Job: guide a leaf chain over the top of a forklift robot's inner mast, so that the forks rise twice as fast as the mast. Distances in mm from the side face of the crosshead that holds the axle.

- Two sealed 6206 bearings (30 × 62 × 16) stand side by side from 9 to 41.
- The chain is 15 deep. Its middle plane is at 25.5, and its two strands hang 70 to each side of the axle's centre.
- A plastic pulley begins at 47.
- A steel plate passes 85 above the axle's centre.

Each strand pulls 5.5 kN, so the bearings carry 11 kN together. Speed is about 9 rev/min. The bearings must be replaceable, and must not creep out. 400 a year.

The chain's centre line has to run at 70 mm radius, so the tread is half a chain depth lower, at 62.5 mm. Flanges 10 mm high and 7 mm wide keep the chain on; 27 mm is left between them. At 72.5 mm radius they clear the plate above by 12.5 mm.

The wheel is 41 mm wide, from 5 to 46 mm, which leaves 1 mm to the pulley.

The bearings go into one seat of 61.98 mm, slightly under their 62 mm, so the turning outer rings sit tight. They rest on a 4 mm lip at the inner end. A groove of 65 mm diameter and 2.15 mm width, right behind them, takes a retaining ring. A fitter can remove that and press out the bearings.

I turn it from a slug of C45, with tread and seat in one chucking, so that they run true to each other.

The model, in CadQuery:

```python
"""Sheave. z = 0 is its inner end, 5 from the crosshead's side face, and z points away from the crosshead."""

import cadquery as cq

BEARING_FIT = 0.02  # a seat is this much under its bearing's outer ring (N7)
LEAD_IN = 0.5
SHEAVE_R = 70
SHEAVE_W = 41
SHEAVE_LIP = 4
SHEAVE_FLANGE = 7
SHEAVE_BORE = 62
SHEAVE_BEARING_W = 16
RING_GROOVE = 65
RING_GROOVE_W = 2.15
BEARINGS_W = SHEAVE_LIP + 2 * SHEAVE_BEARING_W
LIFT_CHAIN_D = 15

tread, w, f = SHEAVE_R - LIFT_CHAIN_D / 2, SHEAVE_W, SHEAVE_FLANGE
r, a, b = (SHEAVE_BORE - BEARING_FIT) / 2, BEARINGS_W, BEARINGS_W + RING_GROOVE_W

# the half section (radius, z), revolved about z
result = (
    cq.Workplane("XZ")
    .polyline([
        (r - 3, 0), (tread + 10, 0), (tread + 10, f), (tread, f),
        (tread, w - f), (tread + 10, w - f), (tread + 10, w), (r + LEAD_IN, w), (r, w - LEAD_IN),
        (r, b), (RING_GROOVE / 2, b), (RING_GROOVE / 2, a), (r, a), (r, SHEAVE_LIP), (r - 3, SHEAVE_LIP),
    ])
    .close()
    .revolve(360, (0, 0, 0), (0, 1, 0))
)
```
